A ball-shaped camera head tilts 15 degrees down and 75 up on a fixed neck stem, which passes a slot in the head. A fixed shield inside covers part of the slot. This part must close the rest at every tilt, with no drive of its own.

Radii are from the tilt axis, angles from plumb with the head level.
- Head: inner radius 40.5. The slot is 21 mm wide, from 18 degrees ahead to 84 behind.
- Shield: outer radius 38.3, width 23.4, reaching 59 ahead and past the slot behind.
- Stem: 19 wide, 7.8 fore and aft, its middle 2 mm behind the axis.
- The head can push with the visor's lower edge, 58 ahead, and with two lugs, 89 behind and 13.5 either side of the middle.
- The face mask has two runners at radius 37.0, 12.9 either side.
- Head, shield and mask are ABS. The part must look black and slide without grease.

Looking up 75 degrees carries the slot's front end to 93 ahead, and the shield stops at 59. A curved plate has to fill that gap and get out of the way when the head looks down.

Shield and shell leave 2.2 mm, so the plate is 1.4 thick with 0.4 on either side. Two lips reach inward beside the shield, guide the plate, and run just outside the mask's runners.

The plate slides 53 degrees on the shield, so it has its own slot for the stem. Its front edge starts 43 ahead and ends at 96, about 2 mm beyond the head's slot. The front end of its own slot comes to 56, still 2 mm behind the shield's edge.

The visor pushes it back as the head looks down. Its tail lies 67 degrees behind, where the two lugs catch it on the way up: 89 - 75 = 67 - 53 = 14.

Black acetal slides dry on the ABS. The sides have draft, so one core forms the channel.

CAD program (build123d, mm):

```python
"""Slot shutter. Slides between shield and shell, and closes the slot ahead of the shield when the head looks up.
The stem ends its travel on the shield; in the head, the visor's edge and two lugs of the rear shell take it along."""

import math
from build123d import *

DRAFT = 1
PIN_DRAFT = 0.6
FIT = 0.1
TILT_DOWN = 15
HEAD_R = 42.5
OPENING_APEX = -8.2
OPENING_ANGLE = 35.5
OPENING_NOSE = 3.4
VISOR_LAP = 2
STEM_W = 19
STEM_D = 7.8
STEM_Y = 2
STEM_CORNER = 3.7
SHIELD_R = 38.3
SHIELD_T = 1.4
SHIELD_W = 23.4
SHUTTER_PLAY, SHUTTER_TRAVEL, SHUTTER_TAIL = 0.4, 53, 67  # degrees that it slides on the shield, and from plumb to its rear end
SHUTTER_IN = SHIELD_R + SHUTTER_PLAY
SHUTTER_R, LIP_R, SHUTTER_W = SHUTTER_IN + SHIELD_T, SHUTTER_IN - SHIELD_T, SHIELD_W + 2 * (SHUTTER_PLAY + SHIELD_T)
STOP_PLAY = 0.2
FRONT, REAR = -1, 1


def tan(degrees):
    return math.tan(math.radians(degrees))


X, Y, Z = Vector(1, 0, 0), Vector(0, 1, 0), Vector(0, 0, 1)
SIDEWAYS = Plane.YZ  # sketches in y and z; extrudes toward +x


def blade(start, way, across, w, h, length, draft=DRAFT):
    """A rib or window, w along across and h square to it at its start, widening by the draft."""
    plane, grow = Plane(start, x_dir=across, z_dir=way), 2 * length * tan(draft)
    if not draft:
        return Solid.extrude(Face.make_rect(w, h, plane), plane.z_dir * length)
    near, far = Face.make_rect(w, h, plane), Face.make_rect(w + grow, h + grow, plane.offset(length))
    corners = [[f.outer_wire().edges()[k] @ 0 for k in range(4)] for f in (near, far)]
    sides = [Face(Wire.make_polygon([corners[0][k - 1], corners[0][k], corners[1][k], corners[1][k - 1]])) for k in range(4)]
    return Solid(Shell([near, far, *sides])).fix()


def ball(radius):
    """A sphere whose poles lie on the line of sight and whose seam runs below it."""
    return Solid.make_sphere(radius, Plane((0, 0, 0), x_dir=(0, 0, -1), z_dir=(0, 1, 0)))


def profile(corners, x0, x1):
    """An outline in y and z, from x0 to x1."""
    with BuildPart() as prism:
        with BuildSketch(SIDEWAYS.offset(x0)):
            make_face(Wire.make_polygon(corners).edges())
        extrude(amount=x1 - x0, dir=X)
    return prism.part


def face_opening(grow=0):
    """The wedge with a round nose that opens the helmet."""
    apex = OPENING_APEX + grow / math.sin(math.radians(OPENING_ANGLE))
    with BuildPart() as wedge:
        with BuildSketch(SIDEWAYS) as side:
            Polygon((apex, 0), (apex - 50, 50 * tan(OPENING_ANGLE)), (apex - 50, -50 * tan(OPENING_ANGLE)), align=None)
            fillet(side.vertices().sort_by(Axis.X)[-1], OPENING_NOSE + grow)
        extrude(amount=50, both=True)
    return wedge.part


def radial(angle):
    """The plane through the tilt axis that lies so far ahead of plumb; it faces forward."""
    return Plane((0, 0, 0), x_dir=X, z_dir=(-Y).rotate(Axis.X, -angle))


def shutter_slot(grow=0):
    """The room that the stem sweeps through the shutter."""
    front, rear = (STEM_Y + side * (STEM_D / 2 + STOP_PLAY + grow) for side in (FRONT, REAR))
    near, far = LIP_R - 6, HEAD_R + 2
    end = [Vector(0, rear, -reach).rotate(Axis.X, SHUTTER_TRAVEL) for reach in (far, near)]
    corners = [(front + 0.1, -near), (front - 0.1, -far), (end[0].Y, -far), *((p.Y, p.Z) for p in end)]
    with BuildPart() as slot:
        add(profile(corners, -STEM_W, STEM_W))
        add(blade((0, 0, -8), -Z, X, STEM_W + 2 * (SHUTTER_PLAY + grow), 100, 40, PIN_DRAFT), mode=Mode.INTERSECT)
        ways = [(end[0] - end[1]).normalized(), Z]
        fillet([e for e in slot.edges() if abs((e % 0.5).dot(ways[0])) > 0.99 or abs((e % 0.5).dot(ways[1])) > 0.99 and e.center().Y < 0], STEM_CORNER - 0.7)
    return slot.part


with BuildPart() as shutter:
    add(ball(SHUTTER_R) - ball(LIP_R))
    add(blade((0, 0, -SHUTTER_R - 1), Z, X, SHUTTER_W - 0.2, 100, 30, PIN_DRAFT), mode=Mode.INTERSECT)
    add(blade((0, 0, -SHUTTER_R), Z, X, SHUTTER_W - 2 * SHIELD_T - 0.2, 100, 32, PIN_DRAFT) & ball(SHUTTER_IN), mode=Mode.SUBTRACT)  # leaves two lips, astride the shield
    add([Rot(TILT_DOWN, 0, 0) * face_opening(VISOR_LAP + FIT / 2), shutter_slot()], mode=Mode.SUBTRACT)
    split(bisect_by=radial(-SHUTTER_TAIL))

result = shutter.part
```
